Close the battery bay of a robotic mower from underneath. The datum is the flat underside of the chassis, with its origin at the bay's centre. Lengths run along the mower.

The bay's opening is 73 mm long and 98 mm wide, with 2.5 mm corners. Six bosses for 3.5 × 13 thread-forming screws lie at (±25, ±59) and (±43.5, 0). A foam gasket between your piece and the chassis must be squeezed to 1.4 mm, no more and no less.

The pack weighs 0.54 kg and must rest 2 mm above the datum. A ribbon 16 mm wide, for pulling it out, lies folded under it and needs 3 mm of height. Knocks of 10 g make the pack press with 53 N.

There is wet grass and the odd stone below; stay within 8 mm under the datum. Repair counters open it often. 30,000 a year.

The plate must stay flat between its screws to keep the gasket tight, so I mould it in PP-GF30, which is stiff and unharmed by wet grass.

It is 100 × 134 mm and 2.6 mm thick, which puts its lowest face 4 mm under the chassis. At each screw a 7 mm boss rises 1.4 mm to the chassis. The screws tighten on these bosses, so the gasket is squeezed by the same amount however often a counter closes the hatch.

A frame of 72 × 97 mm enters the bay with 0.5 mm of play all round and centres the hatch. Frame and three cross ribs end 2 mm above the chassis face and carry the pack. They also stiffen the plate against its 53 N.

The ribs stand 22 mm apart and 3.4 mm high. The folded ribbon lies between two of them and isn't pinched.

CAD program (FreeCAD, mm):

```python
"""Battery hatch, drawn in its place on the mower: x runs forward from the rear axle, z up from the lawn.
The brief's origin, the bay's centre on the chassis's underside, lies at (-67, 0, 74)."""

import math
import FreeCAD as App
import Part
from FreeCAD import Vector

DRAFT = 1
SIDES = (-1, 1)
FLOOR_REAR = 74
BAY_X = -67
BAY_L = 73
BAY_W = 98
HATCH_SCREWS = [(-92, 59), (-42, 59)]
HATCH_SIDE_SCREW = 43.5
HATCH_L = 100
HATCH_W = 134
HATCH_R = 8
GASKET = 1.4
BATTERY_Z = 76
HATCH_RIB_PITCH = 22


def tan(degrees):
    return math.tan(math.radians(degrees))


def both(spots):
    """Each spot and its mirror image across the mower's middle plane."""
    return [(x, side * y) for x, y in spots for side in SIDES]


def oblong(x, y, length, width, radius, z):
    """A closed wire at z, centred on (x, y), with round corners if radius is not 0."""
    corners = [(-1, -1), (1, -1), (1, 1), (-1, 1)]
    if not radius:
        points = [Vector(x + a * length / 2, y + b * width / 2, z) for a, b in corners]
        return Part.makePolygon(points + points[:1])
    arcs = []
    for i, (a, b) in enumerate(corners):
        cx = x + a * (length / 2 - radius)
        cy = y + b * (width / 2 - radius)
        angles = [math.radians(180 + 90 * i + turn) for turn in (0, 45, 90)]
        arcs.append([Vector(cx + radius * math.cos(t), cy + radius * math.sin(t), z) for t in angles])
    edges = []
    for i, arc in enumerate(arcs):
        edges.append(Part.Arc(*arc).toShape())
        edges.append(Part.LineSegment(arc[2], arcs[(i + 1) % 4][0]).toShape())
    return Part.Wire(edges)


def prism(x, y, length, width, radius, z0, z1, draft=DRAFT):
    """An oblong at z0, drawn to z1 and narrowing on the way."""
    inset = abs(z1 - z0) * tan(draft)
    root = oblong(x, y, length, width, radius, z0)
    end = oblong(x, y, length - 2 * inset, width - 2 * inset, radius - inset if radius else 0, z1)
    return Part.makeLoft([root, end], True, True)


def peg(d, z0, z1, draft=DRAFT):
    """A round boss that is d across at its free end z1 and widens toward its root z0."""
    high = z1 - z0
    return Part.makeCone(d / 2 + high * tan(draft), d / 2, high, Vector(0, 0, z0))


def rib(x, y0, y1, thick, z0, z1, draft=0.6):
    """A rib along y from y0 to y1, thick at its root z0."""
    return prism(x, (y0 + y1) / 2, thick, y1 - y0, 0, z0, z1, draft)


def at(spots, solid):
    return [solid.translated(Vector(x, y, 0)) for x, y in spots]


HATCH_SPOTS = both(HATCH_SCREWS) + [(BAY_X + side * HATCH_SIDE_SCREW, 0) for side in SIDES]

top = FLOOR_REAR - GASKET
plate = prism(BAY_X, 0, HATCH_L, HATCH_W, HATCH_R, top, top - 2.6)
wall = prism(BAY_X, 0, BAY_L - 1, BAY_W - 1, 3, top, BATTERY_Z, 2).cut(
    prism(BAY_X, 0, BAY_L - 4.4, BAY_W - 4.4, 1.5, BATTERY_Z, top))
ribs = [rib(BAY_X + x, 1.5 - BAY_W / 2, BAY_W / 2 - 1.5, 1.8, top, BATTERY_Z) for x in (-HATCH_RIB_PITCH, 0, HATCH_RIB_PITCH)]
bosses = at(HATCH_SPOTS, peg(7, top, FLOOR_REAR))
holes = at(HATCH_SPOTS, Part.makeCylinder(3.9 / 2, FLOOR_REAR - top + 3, Vector(0, 0, top - 3)))

hatch = plate.multiFuse([wall] + ribs + bosses).removeSplitter()
hatch = hatch.cut(holes).removeSplitter()

result = hatch
Part.show(result)
```
